- This pin is the fixed pivot for one end of a link in a gripper finger.
- Datum: inner face of the aluminium lug that holds it. The lug, of 7075-T6, is 6 mm thick, and the pin may not stand out of its far side. On two fingers in three that side is rounded off, which leaves 4.9 mm at one edge of the hole.
- The link is 3 mm thick and starts 0.2 mm from that face. Its lined bush has a 3 mm bore and should bear over its whole width.
- Another part passes 3.4 mm from the face.
- During assembly a separate 3 mm pin has to go in through the same hole in the lug, before this one.
- Load: 610 N across the pin at the middle of the link, while the link swings 60°.
- Thirty a year, in dry indoor air.

The hole must first pass a 3 mm pin, so this pin cannot be 3 mm all along. It is stepped: 4 mm in the lug, 3 mm in the bush.

The step sits at the lug's face. A thin end of 3.2 mm would end flush with the link, and the bush would not bear on the tip's chamfer. So the thin end is 3.3 mm long, with a chamfer of 0.1 mm. The chamfer lies outside the bush, which bears over its whole width, and the tip is 0.1 mm short of the part that passes. A thick end of 5.8 mm would suit a flat lug, but would stand out of a rounded one by 0.9 mm at one edge of the hole. So the thick end is 4.8 mm long. It stays 0.1 mm below that edge, and 1.2 mm below the outer face of a flat lug. Pressed in with 0.015 mm of interference, that still resists tilting. The load acts 4.1 mm from the thick end's middle, so the lug bears at most 610 / (4 x 4.8) + 6 x 610 x 4.1 / (4 x 4.8²) = 195 MPa, and 7075-T6 yields at about 500 MPa.

The link pulls 1.7 mm from the step: 610 x 1.7 / 2.65 = 391 MPa in the 3 mm section. That stress peaks in the step's inside corner, and a hardened pin can crack there if the corner is sharp. So the corner has a radius of 0.15 mm, which fits in the 0.2 mm between lug and link. The peak is then about twice 391, or 780 MPa, well below the yield of O1 tempered to 58 HRC. A lined bush wants a hard, smooth journal, so I turn the pin from O1 drill rod, harden it and grind it. Chamfers of 0.1 mm lead it in.

The part in build123d (millimetres):

```python
"""Base pin. Hardened and ground. Its thick end sits in the lug, and its thin end carries the link.

z = 0 is the thin end's tip; the lug's inner face, the brief's datum, is at z = 3.3, and the lug lies toward +z.
LINK_Y and CHEEK_Y are the link's and the lug's faces, counted from the finger's middle plane.
"""

from build123d import *

LINK_Y = (6.3, 9.3)
CHEEK_Y = (9.5, 15.5)
PIN_D = 3
BASE_PIN_D = 4
PIN_CHAMFER = 0.1
BASE_PIN = 8.1  # leaves 4.8 for the thick end, which may not stand out of a rounded lug
STEP_RADIUS = 0.15  # in the step's inside corner; it fits between lug and link


def half_section(*points):
    """Outline (radius, z) of a turned piece."""
    with BuildSketch(Plane.XZ) as sketch:
        Polygon(*points, align=None)
    return sketch.sketch


thin, thick, step = PIN_D / 2, BASE_PIN_D / 2, CHEEK_Y[0] - LINK_Y[0] + PIN_CHAMFER  # the tip's chamfer lies outside the bush
with BuildPart() as pin:
    revolve(half_section((0, 0), (thin - PIN_CHAMFER, 0), (thin, PIN_CHAMFER), (thin, step), (thick - PIN_CHAMFER, step), (thick, step + PIN_CHAMFER),
                         (thick, BASE_PIN), (0, BASE_PIN)), Axis.Z)
    fillet(pin.edges().filter_by(GeomType.CIRCLE).sort_by_distance((thin, 0, step))[0], STEP_RADIUS)

result = pin.part
```
